On a pallet truck, pairs of links keep the fork frame upright while it rises; two lower cranks with 210 mm between pivots do the lifting, and these links must match them. At its chassis end a pair straddles a 10 mm wall, at its fork end a 10 mm lug that reaches 21 mm round its pin, with 1 mm free on each face. Both pins are 20 mm and turn in bushes in wall and lug. The pair swings 17° up and down through a slot 38 mm wide, centred on the wall, and the wall stops 66 mm short of the fork-side pin. Each link carries 1.5 kN in compression, and the two must stay parallel. With four to a truck, the year's quantity is 800.

Equal length is what keeps the forks level, so the one close dimension is 210 mm between pivots, and both holes are reamed after the pair is welded together.

Each link is a flat bar of S355, laser-cut, 40 mm wide and 10 mm thick with round ends. Two of them with the wall and gaps between make 32 mm, which leaves 3 mm on each side in the slot. The 20 mm holes fit the pins directly, since the bushes sit in wall and lug.

A third hole, 16.3 mm across, takes a tie bar that joins the pair. It can only go where neither wall nor lug is in the way: at 40 mm from the fork-side pin, a 16 mm tie clears the lug by 11 mm.

The least section, at a pin hole, is 20 × 10 mm, so 1.5 kN gives 7.5 MPa. Stiffness against knocks sets the size.

The part in OpenSCAD (millimetres):

```openscad
// Upper link.

$fn = 96;

PLATE = 10;
PIN_D = 20;
CRANK_L = 210;
LINK_R = 20;
LINK_TIE_AT = 40;
LINK_TIE_D = 16;

// Round holes, to be cut from a sketch.
module holes(diameter, centres) {
    for (c = centres)
        translate(c) circle(d = diameter);
}

module upper_link() {
    rotate([90, 0, 90])
        linear_extrude(height = PLATE, center = true)
            difference() {
                hull() {
                    circle(r = LINK_R);
                    translate([-CRANK_L, 0]) circle(r = LINK_R);
                }
                holes(PIN_D, [[0, 0], [-CRANK_L, 0]]);
                holes(LINK_TIE_D + 0.3, [[-LINK_TIE_AT, 0]]);
            }
}

upper_link();
```
